This is the standard corner joint in our robot kit: ten per robot, 10,000 a year. It joins two plastic members whose mounting faces stand at 90°.

Measure from the line where the two faces meet. One M3 screw goes through each face, nominally 9 mm from that line. In one position the spacing on the upright face is 8.5 mm, so some adjustment is needed. The piece lies in channels 6.2 mm wide and must pass through an opening 6.2 x 2.25 mm, where a small crush rib at each end leaves 5.92 mm of the width.

The hardest use is behind the front skirt, where two of them share a 35 N crash. Each then takes 17.5 N, with a lever of 9.5 mm about the screw in the upright face. Pupils fit it by hand, indoors.

The opening fixes the section at 6 x 2 mm. That leaves 0.2 mm of play across the channel and 0.25 mm over the thickness; the opening's ribs grip the strip by 0.04 mm a side. Both legs are 13 mm long from the outer corner and identical, so it cannot be fitted the wrong way round.

Each hole is an oval with centres from 8 to 10 mm. That covers 8.5 and 9 mm and leaves 1.4 mm of metal at the tip.

The moment is 17.5 × 9.5 = 166 N mm. Beside the hole the modulus is (6 − 3.2) × 2² / 6 = 1.87 mm³, giving 89 MPa. Aluminium 5052-H32 typically yields near 190 MPa, so it holds.

At 10,000 a year a progressive die pays: pierce, trim the outline, bend, part off. The bend lies across the rolling direction with a 2 mm inner radius. It ends 4 mm from the corner, 2.4 mm short of the hole. That is less than the usual 1.5 thicknesses, 3 mm, so the oval's inner end may be drawn a little. No screw sits there: at 8.5 mm its near edge is 7 mm from the corner, 3 mm clear of the bend.

A plain strip would bind in the channel at its bend. Bending swells the inner edges by roughly 0.2 mm a side, and there is 0.1 mm of room. The blank is therefore waisted by 0.5 mm a side over the bend. There the inner face ends up a third shorter than the middle of the sheet; even if it were free to spread, the 5 mm left would become 5 × √1.5 = 6.1 mm, inside the channel's 6.2 mm. The 5 mm is still far more than the 2.8 mm beside the hole.

The part in build123d (millimetres):

```python
"""Angle bracket."""

import math
from build123d import *

HOLE = 3.2  # M3 clearance
STRIP_W, STRIP_T = 6, 2  # width and thickness of the strip
CORNER_R = 1
BEND_R = 2  # inner radius of the bend
WAIST, WAIST_R = 0.5, 0.4  # off each side of the blank over the bend, as bending swells the inner edges (not drawn)
ANGLE_LEG, ANGLE_OVAL = 13, (8, 10)
X, Y, Z = Vector(1, 0, 0), Vector(0, 1, 0), Vector(0, 0, 1)


def oval(ends):
    """An M3 adjusting hole along x between two centres."""
    with BuildSketch() as hole:
        with Locations((sum(ends) / 2, 0)):
            SlotCenterToCenter(ends[1] - ends[0], HOLE) if ends[1] > ends[0] else Circle(HOLE / 2)
    return hole.sketch


def bent_section(foot, leg, angle, radius, thickness=STRIP_T):
    """A foot along -x and a leg turned up by angle; lengths count from the outer corner at the origin."""
    way = Vector(math.cos(math.radians(angle)), math.sin(math.radians(angle)))
    inner = Vector(-thickness * math.tan(math.radians(angle / 2)), thickness)
    tip = way * leg
    with BuildSketch() as section:
        Polygon((-foot, 0), (0, 0), tip, tip + Vector(-way.Y, way.X) * thickness, inner, (-foot, thickness), align=None)
        fillet(section.vertices().sort_by_distance((0, 0, 0))[0], radius + thickness)
        fillet(section.vertices().sort_by_distance(inner)[0], radius)
    return section.sketch


foot = ANGLE_LEG
leg = ANGLE_LEG
angle = 90
foot_hole = ANGLE_OVAL
leg_hole = ANGLE_OVAL

way = Vector(math.cos(math.radians(angle)), 0, math.sin(math.radians(angle)))
section = Plane.XZ * bent_section(foot, leg, angle, BEND_R)
holes = [Plane((0, 0, 0), -X, Z) * oval(foot_hole), Plane((0, 0, 0), way, way.cross(Y)) * oval(leg_hole)]
reach = STRIP_T + BEND_R + WAIST_R / 2  # from the outer corner to just past the bend
with BuildPart() as waist:
    with Locations((0, STRIP_W / 2, 0)):
        Box(2 * reach, 2 * WAIST, 2 * reach)
    fillet(waist.edges().group_by(Axis.Y)[0], WAIST_R)
    mirror(about=Plane.XZ)
with BuildPart() as part:
    extrude(section, STRIP_W / 2, both=True)
    ends = [part.faces().sort_by(axis)[-1] for axis in (Axis((0, 0, 0), -X), Axis((0, 0, 0), way))]
    fillet([e for end in ends for e in end.edges().sort_by(SortBy.LENGTH)[:2]], CORNER_R)
    for hole in holes:
        extrude(hole, STRIP_T, mode=Mode.SUBTRACT)
    add(waist.part, mode=Mode.SUBTRACT)

result = part.part
```
